In a GB/T 20234.3 charging plug this 6 mm contact joins the vehicle's protective earth to a 25 mm² stranded core, and it must make before all others and break after them; 1,000 are needed a year. Measured from the insulating floor on which it rests, the plug's rim lies 39 mm ahead and the next longest contact reaches 30 mm; behind the floor it sits in an 11.5 mm bore 10.35 mm deep, closed by a retainer 3 mm thick, and the joint with the core is potted in resin beyond that. Plugging in takes up to 140 N, which a crooked start can put on this contact alone, and it is used many times a day outdoors.

Being first decides the length: 36 mm ahead of the floor, 6 mm longer than the next contact and still 3 mm behind the rim.

Copper-chromium-zirconium conducts well and resists wear better than soft copper. The 6 mm pin has 28 mm², more than its core. It is turned from 12 mm bar and plated with 5 µm of silver.

An 11.4 mm collar fills the seat from floor to retainer with 0.1 mm of play across, so that it drops in. Once the resin has set round the barrel the pin no longer floats, and its chamfered tip alone has to find the socket. The collar passes the pull to the floor and the 140 N push to the retainer.

Behind it a 9.4 mm barrel has a 7 mm bore for the core, 15 mm deep. The bore ends behind the retainer, so crimping can't distort the collar. The tip is chamfered to lead in.

CAD program (OpenSCAD, mm):

```openscad
// Earth pin.

$fn = 96;

SHELL_WALL = 3;
HEAD_FLANGE = 4;
HEAD_FLOOR = -3;
FLANGE_PLAY = 0.35;
HEAD_BACK = SHELL_WALL + FLANGE_PLAY + HEAD_FLANGE;
SEAT_EARTH = 11.5;
SEAT_PLAY = 0.1;  // across the collar, so that it drops into its seat; the potting then fixes it
SEAT_L = HEAD_BACK - HEAD_FLOOR;
CRIMP_ROOT = 17;
EARTH_BARREL = [SEAT_EARTH, 32, 9.4, 7];  // seat, length, outside, bore; for 25 mm2
EARTH_PIN = [6, 36];  // diameter, length; GB/T 20234.3
eps = 0.01;

// A blind hole down the z axis, with the drill's point.
module drilled(d, depth, top = 0) {
    rotate_extrude()
        polygon([[0, top + eps], [d / 2, top + eps], [d / 2, top - depth], [0, top - depth - 0.3 * d]]);
}

// z = 0 is the shoulder that stops on the head's floor; the crimp barrel points to +z.
module contact(d, length, seat, barrel, outside, bore) {
    r = d / 2;
    collar = (seat - SEAT_PLAY) / 2;
    tube = outside / 2;

    difference() {
        rotate_extrude()
            polygon([
                [0, -length], [r - 0.4, -length], [r, 1 - length],
                [r, 0], [collar - 0.1, 0], [collar, 0.6], [collar, SEAT_L],
                [tube, SEAT_L], [tube, barrel], [0, barrel]
            ]);
        drilled(bore, barrel - CRIMP_ROOT, barrel);
    }
}

contact(EARTH_PIN[0], EARTH_PIN[1], EARTH_BARREL[0], EARTH_BARREL[1], EARTH_BARREL[2], EARTH_BARREL[3]);
```
